- Turns the rotor of an adhesive pump through a flexible shaft: up to 120 rpm, 0.8 N m peak, both ways.
- Datum: underside of the lower bearing; up is positive.
- Two 695 bearings (5 × 13 × 4 mm), at 0 to 4 and 8.5 to 12.5. A spring pushes the lower outer ring up with 29 N; the upper one is stopped above. This push must pass through the shaft.
- Two lip seals for a 5 mm shaft, from −12.8 to −6.8, in a block that ends at −13.
- Flexible core, 3.2 mm thick in a 3.7 mm rubber sleeve, comes from below. It is joined for good after the seal block is on.
- Coupling hub with a 5 mm D-bore, its flat 2 mm from the axis, from 15 to 20.
- Adhesive at 6 bar below the seals.
- 150 a year.

The lower end stands in adhesive and must be joined to the core after the seals are in place. A crimp does this in one stroke, and needs a ductile steel: 316, turned, with the journals ground.

The shaft is 40 mm long and stands 7 mm out below the seal block. A 3.2 mm socket, 7.5 mm deep, takes the core, and its mouth is widened to 3.7 mm for the rubber sleeve. The wall there is thin enough to crimp, yet 0.8 N m gives only about 40 MPa of shear in it.

A 6.5 mm collar fills the 4.5 mm between the bearings. It passes the spring's push from one inner ring to the other, so there is no end play when the pump reverses.

The seal land is 0.03 mm thinner than the journals and finished to Ra 0.2. The lower bearing slides over it without scoring it. The tip is tapered to open the seal lips gently. A flat at the top drives the hub.

The model, in build123d:

```python
"""Drive shaft. z = 0 is its lower end, 20 mm below the brief's datum. Names in _S are stations along the pump, where that datum lies at 104."""

from math import hypot, radians, tan
from build123d import *

EDGE = 0.3  # broken edge
PILOT_PLAY = 0.03  # comes off the seal land's diameter
B695 = (5, 13, 4)
HUB_L = 5
DRIVEN_SHAFT_D = 5
SHAFT_FLAT = 0.5
FLAT_L = 5.5
FLEX_D, FLEX_GRIP, FLEX_COVER_D, FLEX_COVER_GRIP = 3.2, 7.5, 3.7, 1.5  # core and cover bottom in sockets of rotor and drive shaft, which are crimped on both
PUMP_BEARING_W = B695[2]
DRIVE_S, PUMP_LOWER_S, PUMP_UPPER_S, PUMP_COUPLING_S = 84, 104, 112.5, 119
DRIVE_COLLAR_D = 6.5


def contour(*corners):
    """A turned contour of (diameter, z) from the bottom up. A third number chamfers that corner."""
    points = []
    for k, (d, z, *size) in enumerate(corners):
        if not size:
            points.append((d, z))
            continue
        for other in (corners[k - 1], corners[k + 1]):
            share = size[0] / hypot((other[0] - d) / 2, other[1] - z)
            points.append((d + (other[0] - d) * share, z + (other[1] - z) * share))
    return points


def section(points):
    """The half section between a contour and the axis."""
    points = [(0, points[0][1])] * (points[0][0] > 0) + list(points) + [(0, points[-1][1])] * (points[-1][0] > 0)
    with BuildSketch(Plane.XZ) as sketch:
        Polygon(*[(d / 2, z) for d, z in points], align=None)
    return sketch.sketch


def point_of(d):
    """Length of a twist drill's point."""
    return d / 2 / tan(radians(59))


def hole(*steps, point=False):
    """A stepped hole of (diameter, depth) that goes down from z = 0."""
    points, top = [], 0
    for d, depth in steps:
        points += [(d, -top), (d, -depth)]
        top = depth
    points += [(0, -top - point_of(steps[-1][0]))] * point
    with BuildPart() as tool:
        revolve(section(points[::-1]), Axis.Z)
    return tool.part


def under(x, y, z):
    """A place on a face that looks down."""
    return Location((x, y, z), (180, 0, 0))


def flat(d, z0, z1):
    """The flat on the +x side of a shaft that a hub's set screw bears on."""
    with BuildPart() as waste:
        with Locations((d / 2 - SHAFT_FLAT, 0, z0)):
            Box(d, d, z1 - z0, align=(Align.MIN, Align.CENTER, Align.MIN))
    return waste.part


def waist(d, z0, z1):
    """What the grinder takes off a shaft to leave it thinner between two heights."""
    with BuildPart() as waste:
        with BuildSketch(Plane.XY.offset(z0)):
            Circle(d)
            Circle(d / 2, mode=Mode.SUBTRACT)
        extrude(amount=z1 - z0)
    return waste.part


DRIVE_L, DRIVE_COLLAR = PUMP_COUPLING_S + HUB_L - DRIVE_S, (PUMP_LOWER_S + PUMP_BEARING_W - DRIVE_S, PUMP_UPPER_S - DRIVE_S)
DRIVE_SKIN = contour((0, 0), (DRIVEN_SHAFT_D - 0.4, 0), (DRIVEN_SHAFT_D, 1), (DRIVEN_SHAFT_D, DRIVE_COLLAR[0]), (DRIVE_COLLAR_D, DRIVE_COLLAR[0]), (DRIVE_COLLAR_D, DRIVE_COLLAR[1]), (DRIVEN_SHAFT_D, DRIVE_COLLAR[1]),
                     (DRIVEN_SHAFT_D, DRIVE_L, EDGE), (0, DRIVE_L))
SEAL_LAND = (DRIVEN_SHAFT_D - PILOT_PLAY, 0.5, PUMP_LOWER_S - DRIVE_S - 0.5)  # the lower bearing passes it without scoring it
FLEX_SOCKET = [(FLEX_COVER_D, FLEX_COVER_GRIP), (FLEX_D, FLEX_GRIP)]

with BuildPart() as shaft:
    revolve(section(DRIVE_SKIN), Axis.Z)
    with Locations(under(0, 0, 0)):
        add(hole(*FLEX_SOCKET, point=True), mode=Mode.SUBTRACT)
    add(flat(DRIVEN_SHAFT_D, DRIVE_L - FLAT_L, DRIVE_L), mode=Mode.SUBTRACT)
    add(waist(*SEAL_LAND), mode=Mode.SUBTRACT)

result = shaft.part
```
